- One folding blade of a two-blade drone rotor that turns anticlockwise seen from above.
- Datum: the blade's pivot, 40 mm from the rotor axis.
- Rotor: 1,372 mm diameter, 381 mm pitch. Each rotor lifts 113 N in hover.
- Pivot: 14 mm steel sleeve between two plates 14 mm apart, with a friction washer 32 mm across and 1 mm thick on each side.
- The blade swings out by itself and folds 90° either way by hand.
- Speed: capped at 2,500 rpm, with no flutter up to there. The pull is 5.7 kN for a 0.26 kg blade, and rises with mass.
- Sun, rain, fertiliser; stiffness mustn't change when wet.
- Supply 120,000 a year.

Stiffness against flutter decides the material. Ordinary glass-filled nylon softens as it takes up water, so I injection mould the blade in PPS-GF40.

It reaches 646 mm from the pivot. The chord is widest, 92 mm, at 170 mm out, and 35 mm at the tip. Twist follows the pitch: 16° at the widest place, 5° at the tip. Thickness stays near 6.5 mm over the inner half and falls to 3 mm. It is carried forward in the section, which moves the mass ahead and delays flutter. I estimate 2,850 rpm, to be proved by a whirl test.

The tip rises 30 mm, so the outward pull offsets part of the lift's bending.

The eye is 12 mm high, filling the gap between the washers, and 33 mm across. It bears on the sleeve at 5,700 / (14 × 12) = 34 MPa. Rings cored from both faces leave a 6 mm web, so the eye cools with the blade.

The model, in build123d:

```python
"""Lower blade ccw."""

import math
from functools import cache
from build123d import *

BOTH = (1, -1)
DRAFT = 1
BLADE_EYE = 12
BLADE_BOLT = 40
BLADE_SLEEVE = 14
BLADE_BOSS = 33
ROTOR_D = 1372
LOWER_PITCH = 381
CONING = 30
CAMBER = 0.04
BLADE_SPAN = ROTOR_D / 2 - BLADE_BOLT
BLADE_ROWS = [(1, 14, 14, 6.4, 0), (24, 17, 20, 6.4, 0), (45, 19, 29, 6.5, 0.25), (75, 22, 41, 6.5, 0.6), (115, 27, 55, 6.5, 0.9), (170, 29, 63, 6.5, 1), (235, 28, 59, 6.5, 1),
              (310, 25, 49, 6.4, 1), (395, 22, 41, 6, 1), (480, 19, 35, 5.2, 1), (565, 16, 29, 4.2, 1), (BLADE_SPAN, 13, 22, 3, 1)]
EYE_HUB, EYE_RIM, EYE_WEB = 22, 1.4, 6  # the eye is cored from both sides between its hub and its rim


def tan(degrees):
    return math.tan(math.radians(degrees))


def sketch(corners, inset=0, z=0):
    """The face inside corners (x, y) or (x, y, radius), drawn in by inset."""
    points = [Vector(c[0], c[1], z) for c in corners]
    sense = math.copysign(1, sum(a.cross(b).Z for a, b in zip(points, points[1:] + points[:1])))
    turns = []
    for k, (p, corner) in enumerate(zip(points, corners)):
        a, b = (p - points[k - 1]).normalized(), (points[(k + 1) % len(points)] - p).normalized()
        p += Vector(0, 0, sense).cross(a + b) * (inset / (1 + a.dot(b)))
        if len(corner) > 2 and corner[2]:
            r, half = max(corner[2] - inset * math.copysign(1, sense * a.cross(b).Z), 0.2), math.acos(a.dot(b)) / 2
            turns.append([p - a * r * math.tan(half), p + (b - a).normalized() * r * (1 / math.cos(half) - 1), p + b * r * math.tan(half)])
        else:
            turns.append([p])
    edges = []
    for turn_, following in zip(turns, turns[1:] + turns[:1]):
        edges += [Edge.make_three_point_arc(*turn_)] if len(turn_) > 1 else []
        edges.append(Edge.make_line(turn_[-1], following[0]))
    return Face(Wire(edges))


def spun(profile, on=Plane.XY):
    """The profile (radius, z) turned about z."""
    return on * Solid.revolve(Plane.XZ * sketch(profile), 360, Axis.Z)


def cone(at, d, z0, z1, draft=DRAFT, on=Plane.XY, back=None):
    """A round post of diameter d at z0 that narrows toward z1, and toward back."""
    levels = (z0, z1) if back is None else (back, z0, z1)
    return on * spun([(0, levels[0]), *[(d / 2 - abs(z - z0) * tan(draft), z) for z in levels], (0, z1)], Plane((at[0], at[1], 0)))


def bosses(places, *sizes, **more):
    add([cone(at, *sizes, **more) for at in places])


def bores(places, *sizes, **more):
    add([cone(at, *sizes, **more) for at in places], mode=Mode.SUBTRACT)


def turn(profile, on=Plane.XY, mode=Mode.ADD):
    add(spun(profile, on), mode=mode)


def blade_stations(pitch):
    """For each row its place (y toward the leading edge) and its sizes."""
    for x, lead, trail, thickness, share in BLADE_ROWS:
        angle = share * math.degrees(math.atan(pitch / (2 * math.pi * (x + BLADE_BOLT))))
        yield Pos(x, 0, CONING * (max(x - 24, 0) / (BLADE_SPAN - 24)) ** 1.5) * Rot(X=angle), lead, trail, thickness, share


def aerofoil(lead, trail, thickness, share, u, side):
    """The point at u of the chord on the upper (1) or lower (-1) face, or on the camber line (0). The neck is full; the wing carries its thickness forward, against flutter."""
    taper = 1 + 0.6 * share
    crest = 1 / (1 + 2 * taper)
    half = ((thickness - 0.3) * math.sqrt(u / crest) * ((1 - u) / (1 - crest)) ** taper + u) / 2
    return Vector(0, lead - u * (lead + trail), 4 * CAMBER * share * (lead + trail) * u * (1 - u) + side * half)


@cache
def blade(pitch):
    """For a rotor that turns anticlockwise seen from above; the origin is on its bolt."""
    shares = [(1 - math.cos(math.pi * k / 8)) / 2 for k in range(7)] + [1]
    sections = []
    for place, *sizes in blade_stations(pitch):
        points = [aerofoil(*sizes, u, 1) for u in shares[:0:-1]] + [aerofoil(*sizes, u, -1) for u in shares]
        sections.append(place * Face(Wire([Edge.make_spline(points, parameters=list(range(len(points)))), Edge.make_line(points[-1], points[0])])))
    with BuildPart() as piece:
        loft(sections)
        bosses([(0, 0)], BLADE_BOSS, 0, BLADE_EYE / 2, back=-BLADE_EYE / 2)
        bores([(0, 0)], BLADE_SLEEVE + 0.2, 0, BLADE_EYE, -0.5, back=-BLADE_EYE)
        hub, rim = EYE_HUB / 2, BLADE_BOSS / 2 - EYE_RIM
        for s in BOTH:
            turn([(hub - 0.3, s * (BLADE_EYE / 2 + 1)), (hub, s * EYE_WEB / 2, 0.6), (rim - 0.3, s * EYE_WEB / 2, 0.6), (rim, s * (BLADE_EYE / 2 + 1))], mode=Mode.SUBTRACT)
    return piece.part


result = blade(LOWER_PITCH)
```
